In a 3D printer's head, this housing guides 1.75 mm filament past a drive wheel. The datum is the middle of a stepper's face: 42 mm square, four M3 threads on a 31 mm square. Left is as seen from behind the motor, with its shaft pointing away. A 5 mm wall lies between motor and housing. The 11 mm wheel is on the motor's axis, and the filament runs straight down 6.3 mm to its left and 17 mm out from the face. A 12 mm wide lever swings on a sleeve, 12.6 mm long, round the lower left motor screw, and rests against the housing 22 mm left of the axis. An M3 screw 31 mm above the axis holds the lever's spring and pulls with up to 30 N. From below comes a 6.6 mm spigot with a 4 mm plastic tube, whose mouth is 10.7 mm below the axis. The wheel pushes with up to 45 N; 80 housings are needed a year.

Soft filament under 45 N buckles wherever it is unguided, so the passage has to close in right after the wheel. A 3.9 mm throat narrows in a cone to 2.4 mm, from 5.5 to 9.5 mm below the axis, and leads a fresh tip into the tube. A 7 mm socket below centres the spigot, and its roof meets the tube's mouth.

Such inner shapes suit printing in nylon powder, and 80 a year wouldn't pay for a mould.

The body is 21.5 mm deep. The motor's own four screws run through it and clamp body, wall and motor together. The lever's pocket is 12.6 mm wide and closed at front and back, so it also keeps the pivot sleeve in place. The wheel turns in a 12 mm hole with 0.5 mm to spare. Nylon threads would wear under the spring's screw, so it gets a threaded insert, 4 mm long.

CAD program (CadQuery, mm):

```python
"""Feeder body."""

import cadquery as cq

CLEARANCE = {3: 3.4, 4: 4.5, 5: 5.5}
PRINT_PLAY = 0.4
FEED_MOTOR_SIDE, FEED_MOTOR_HOLES = 42, 31
HEAD_PLATE = 5
FILAMENT_X, FILAMENT_Y, FILAMENT_BORE, FEEDER_REAR = -6.3, 17, 2, 26.5
WHEEL_D = 11
LEVER_FACE = -22
SLEEVE_L = 12.6
THUMB_Z = 31
INSERT_D, INSERT_L = 4, 4
THROAT_D, THROAT_TOP, THROAT_FOOT, SOCKET_TOP = 3.9, -5.5, -9.5, -10.7  # the cone under the drive wheel, and the roof over the liner
SPIGOT_D = 6.6


def upright(y):
    return cq.Workplane("XZ", origin=(0, y, 0))


def insert_seat(plane, at, depth):
    seat = cq.Workplane(plane, origin=at).circle(INSERT_D / 2).extrude(INSERT_L)
    return seat.union(cq.Workplane(plane, origin=at).circle(CLEARANCE[3] / 2).extrude(depth))


half, edge = FEED_MOTOR_SIDE / 2, FEED_MOTOR_SIDE / 2 - PRINT_PLAY

feeder = (
    upright(HEAD_PLATE)
    .polyline([(LEVER_FACE, -edge), (edge, -edge), (edge, 20), (12, 24.5), (-1, 36), (LEVER_FACE, 36)])
    .close()
    .extrude(-(FEEDER_REAR - HEAD_PLATE))
)
middle = (HEAD_PLATE + FEEDER_REAR) / 2
for x, z, radius in [(edge, 20, 3), (-1, 36, 6), (12, 24.5, 10)]:
    feeder = feeder.edges("|Y").edges(cq.selectors.NearestToPointSelector((x, middle, z))).fillet(radius)

feeder = feeder.union(cq.Workplane("XY", origin=(FILAMENT_X, FILAMENT_Y, 34)).circle(4).extrude(6))

lever_pocket = (
    upright(FILAMENT_Y - SLEEVE_L / 2)
    .polyline([(-23, -half), (-11, -half), (-11, -9), (-8.2, -5.5), (-6.3, -3.5), (-4, -3.5),
               (-4, 3.5), (-6.3, 3.5), (-8.2, 5.5), (-12.5, 9), (-23, 12.5)])
    .close()
    .extrude(-SLEEVE_L)
)
wheel_bore = upright(0).circle((WHEEL_D + 1) / 2).extrude(-FEEDER_REAR)
motor_holes = (
    upright(0)
    .rarray(FEED_MOTOR_HOLES, FEED_MOTOR_HOLES, 2, 2)
    .circle(CLEARANCE[3] / 2)
    .extrude(-FEEDER_REAR)
)
feeder = feeder.cut(lever_pocket).cut(wheel_bore).cut(motor_holes)

feeder = (
    feeder.faces(">Z")
    .workplane(centerOption="CenterOfMass")
    .cskHole(FILAMENT_BORE + PRINT_PLAY, 5, 90, depth=55)
)

throat = (
    cq.Workplane("XZ", origin=(FILAMENT_X, FILAMENT_Y, 0))
    .polyline([(0, 0), (THROAT_D / 2, 0), (THROAT_D / 2, THROAT_TOP),
               ((FILAMENT_BORE + PRINT_PLAY) / 2, THROAT_FOOT), (0, THROAT_FOOT)])
    .close()
    .revolve(360, (0, 0, 0), (0, 1, 0))
)
socket = (
    cq.Workplane("XY", origin=(FILAMENT_X, FILAMENT_Y, -half))
    .circle((SPIGOT_D + PRINT_PLAY) / 2)
    .extrude(half + SOCKET_TOP)
)
feeder = feeder.cut(throat).cut(socket)
feeder = feeder.cut(insert_seat("YZ", (LEVER_FACE, FILAMENT_Y, THUMB_Z), 10))

result = feeder
```
